Nine thin wires drop from a cable box through a cast shelf and a steel cover into a motor's encoder, and this part seals their way, 10,000 a year. From the shelf's top, the motor's middle plane and the box's middle: the box spans 20.5 mm left to 12.5 mm right by 22 mm, on three 4.5 mm feet 1 mm high, at 8.5 right and 7.5 to front and rear, and at 17.5 left; it arches at 3.6 mm radius over an 8 mm cable, 5 mm up, from 4.5 to 11.5 mm right, with an 8.4 mm ring from 7 to 10 mm. The shelf's slot runs the box's length from 12 left to 4 right, and widens rearward by up to 0.6 a side. The cover, 76 mm round about an axis 41.5 mm below, has a slot 11.3 mm wide, centred 4 left, open forwards and ending 5.65 mm behind the middle. A tab on the cover's rubber gasket fills the front of that slot, back to 10.7 mm ahead of the middle.

Oil mist and three different openings lead to one nitrile moulding that goes in from above. Its sheet is 1.25 mm thick, squeezed to 1 mm by the box's feet. Two saddles with 3.6 mm troughs press the cable into the arch and leave the ring between them free.

Below the sheet a tongue 16 mm wide enters the shelf's slot. Its underside is hollowed to a radius of 37.3 mm, so it presses 0.7 mm on the cover.

From the tongue a grommet reaches 7 mm below the shelf's top, through the cover's wall. It is 11.6 mm wide, 0.15 mm a side more than the slot it fills, and its side and rear walls are 1.3 mm thick round a 9 mm square opening, which keeps the wires off the cut steel edge. Its front is square, as the cover's slot runs open that way, and lies 11 mm ahead of the middle, so it presses 0.3 mm on the gasket's tab, which shuts the rest of the slot.

CAD program (OpenSCAD, mm):

```openscad
// Encoder box pad. Its tongue fills the shelf's slot and presses on the cap; its grommet fills the cap's slot.

$fn = 96;
eps = 0.01;

DECK_Z = 41.5;
WAY_X = [-12, 4]; // slot for the encoder's wires
CAP_D = 76;
BOX_X = [-20.5, 12.5];
BOX_W = 22;
BOX_CORNER = 1.2;
BOX_SCREWS = [[8.5, -7.5], [8.5, 7.5], [-17.5, 0]];
BOX_FOOT_D = 4.5; // three feet stand on the deck and set the pad's squeeze at 20%
GRIP_X = [4.5, 11.5]; // arch and saddle seal on the cable here
FERRULE_X = [7, 10]; // a ring crimped on the jacket lies in a pocket of the arch, which takes the cable's pull and push
FERRULE = [7, 8.4]; // bore and outside, as crimped
GRIP_R = 3.6; // squeezes the jacket by 10%
SADDLE_HALF = 4.8;
SADDLE_NIP = 0.5;
PAD_FREE = 1.25;
TONGUE_NIP = 0.7;
GROMMET = [1.3, 7]; // wall, and reach below the deck
WINDOW_CORNER = 2;
WINDOW = [-4, 9, 9]; // middle, width and length of the wires' way through the encoder's pad
CABLE_D = 8;

module strip(span, low, high) {
    translate([span[0], low])
        square([span[1] - span[0], high - low]);
}

module rounded_rectangle(width, length, r) {
    offset(r = r)
        square([width - 2 * r, length - 2 * r], center = true);
}

// The wires' way through a pad, measured sideways from the motor's middle plane and lengthwise from the middle of its box.
module window(size) {
    translate([size[0], 0])
        rounded_rectangle(size[1], size[2], WINDOW_CORNER);
}

// Round behind the encoder's wires and square in front, measured sideways from the motor's middle plane and lengthwise from the middle of their box.
module grommet_outline(front) {
    half = WINDOW[1] / 2 + GROMMET[0];
    back = WINDOW[2] / 2 + GROMMET[0];
    r = WINDOW_CORNER + GROMMET[0];
    hull() {
        strip([WINDOW[0] - half, WINDOW[0] + half], front, back - r);
        for (side = [-1, 1])
            translate([WINDOW[0] + side * (half - r), back - r])
                circle(r);
    }
}

module box_footprint() {
    translate([(BOX_X[0] + BOX_X[1]) / 2, 0])
        rounded_rectangle(BOX_X[1] - BOX_X[0], BOX_W, BOX_CORNER);
}

module along_cable(span, r) {
    translate([span[0], 0, PAD_FREE + CABLE_D / 2])
        rotate([0, 90, 0])
            cylinder(r = r, h = span[1] - span[0]);
}

// The rubber sheet under a box, drawn free, with a saddle each side of the ferrule that presses the cable into the box's arch.
module box_pad() {
    difference() {
        union() {
            difference() {
                linear_extrude(PAD_FREE) box_footprint();
                along_cable(FERRULE_X, FERRULE[1] / 2);
            }
            for (span = [[GRIP_X[0], FERRULE_X[0]], [FERRULE_X[1], GRIP_X[1]]])
                translate([0, 0, PAD_FREE / 2])
                    linear_extrude(PAD_FREE / 2 + CABLE_D / 2 + SADDLE_NIP)
                        strip(span, -SADDLE_HALF, SADDLE_HALF);
        }
        along_cable([GRIP_X[0] - eps, GRIP_X[1] + eps], GRIP_R);
    }
}

module tongue() {
    difference() {
        translate([0, 0, -8])
            linear_extrude(8 + PAD_FREE / 2)
                strip(WAY_X, -BOX_W / 2, BOX_W / 2);
        translate([0, 0, -DECK_Z])
            rotate([90, 0, 0])
                cylinder(r = CAP_D / 2 - TONGUE_NIP, h = 2 * BOX_W, center = true, $fn = 360);
    }
}

module pad_holes(size) {
    window(size);
    for (p = BOX_SCREWS)
        translate(p) circle(d = BOX_FOOT_D);
}

difference() {
    union() {
        box_pad();
        tongue();
        translate([0, 0, -GROMMET[1]])
            linear_extrude(GROMMET[1] + PAD_FREE / 2)
                grommet_outline(-BOX_W / 2);
    }
    translate([0, 0, -GROMMET[1] - eps])
        linear_extrude(2 * (GROMMET[1] + eps))
            pad_holes(WINDOW);
}
```
